A model truck's gearbox needs a wheel that carries the drive from its top shaft down to the differential.

1. Top shaft: 18 teeth, hardened steel, 11 mm wide, centre 18.4 mm away.
2. Differential gear: 52 teeth, acetal, 15 mm wide, centre 32 mm away. Both are module 0.8, 20°.
3. Two ball bearings, 5 × 11 × 5 mm, sit in the case with their inner faces 15 mm apart. Only their inner rings, 6.9 mm across, may be touched.
4. The chamber between them is 25.6 mm in diameter.
5. A clutch limits the top shaft to 0.5 N m; it turns at up to 3,750 rpm.
6. Grease, closed case, 25 a year.

Both centre distances ask for the same wheel: 2 × 18.4 / 0.8 − 18 = 28 teeth, and 2 × 32 / 0.8 − 52 = 28.

The tooth force is 0.5 / 0.0072 = 69 N. The acetal mate is the weak partner, so the face is 10 mm wide: the acetal's roots then see about 69 / (10 × 0.8 × 0.41) = 21 MPa.

Gear and shaft are one piece, which saves a key or press fit on a 5 mm shaft. It is turned from 16MnCr5 and hobbed; then the teeth are hardened, as they run against hardened steel, and the journals ground.

Shoulders of 6.6 mm touch only the inner rings, and stand 14.9 mm apart, which leaves 0.1 mm of end play. With about 70 N on each bearing, the journal bends at about 14 MPa.

The model, in FreeCAD:

```python
"""Idler gear."""

import math
import FreeCAD as App
import Part
from FreeCAD import Vector

AXLE_D = 5
COLLAR_D = 6.6  # a shoulder that touches only a 685's inner ring
BEARING_W = 5
FINAL_M = 0.8
IDLER_Z = 28
BACKLASH = 0.06
GEAR_ROOM = 7.5


def polar(r, angle):
    return Vector(r * math.cos(math.radians(angle)), r * math.sin(math.radians(angle)), 0)


def section(points):
    """A closed section of (radius, z) points."""
    corners = [Vector(r, 0, z) for r, z in points]
    return Part.Face(Part.makePolygon([*corners, corners[0]]))


def turned(points):
    return section(points).revolve(Vector(0, 0, 0), Vector(0, 0, 1), 360)


def tooth_gap(module, count):
    """The gap after the tooth that stands on the x axis of a 20 degree involute gear."""
    pitch = module * count / 2
    base, tip, foot = pitch * math.cos(math.radians(20)), pitch + module + 0.2, pitch - 1.25 * module
    involute = lambda r: math.degrees(math.tan(a := math.acos(min(base / r, 1))) - a)
    half = lambda r: math.degrees((math.pi * module / 2 + BACKLASH) / 2 / pitch) - involute(pitch) + involute(r)
    flank = lambda r, s: polar(r, 180 / count + s * half(r))
    start = max(base, foot)
    right, left = [[flank(r, s) for r in (start, (start + tip) / 2, tip)] for s in (-1, 1)]
    edges = [Part.Arc(*right).toShape(), Part.makeLine(right[-1], left[-1]), Part.Arc(*left[::-1]).toShape()]
    if start > foot:
        edges.append(Part.makeLine(left[0], flank(foot, 1)))
    edges.append(Part.makeLine(flank(foot, 1), flank(foot, -1)))
    if start > foot:
        edges.append(Part.makeLine(flank(foot, -1), right[0]))
    return Part.Face(Part.Wire(edges))


def tip_r(module, count):
    return module * (count / 2 + 1)


def flipped(points):
    return [(r, -z) for r, z in points[::-1]]


def gear(module, count, z0, z1, blank):
    """A turned blank whose largest diameter is cut into teeth between z0 and z1."""
    origin, axis = Vector(0, 0, 0), Vector(0, 0, 1)
    gap = tooth_gap(module, count).translated(Vector(0, 0, z0)).extrude(Vector(0, 0, z1 - z0))
    gaps = [gap.rotated(origin, axis, i * 360 / count) for i in range(count)]
    # half a tooth of turn puts the blank's seam in a gap, so that it splits no tooth
    part = turned(blank).rotated(origin, axis, 180 / count)
    return part.cut(gaps)


def journal(face, tip):
    """From a gear's tip, over the shoulder that its bearing rests on, to the journal."""
    return [(tip, face), (COLLAR_D / 2 + 1, face), (COLLAR_D / 2, face + 1), (COLLAR_D / 2, GEAR_ROOM - 0.05), (AXLE_D / 2, GEAR_ROOM - 0.05)]


IDLER_W = 5
JOURNAL_END = [(AXLE_D / 2, GEAR_ROOM + BEARING_W - 0.3), (AXLE_D / 2 - 0.3, GEAR_ROOM + BEARING_W), (0, GEAR_ROOM + BEARING_W)]
IDLER_HALF = [*journal(IDLER_W, tip_r(FINAL_M, IDLER_Z)), *JOURNAL_END]
IDLER_GEAR = [*flipped(IDLER_HALF), *IDLER_HALF]


def make_idler_gear():
    return gear(FINAL_M, IDLER_Z, -IDLER_W, IDLER_W, IDLER_GEAR)


result = make_idler_gear()
Part.show(result)
```
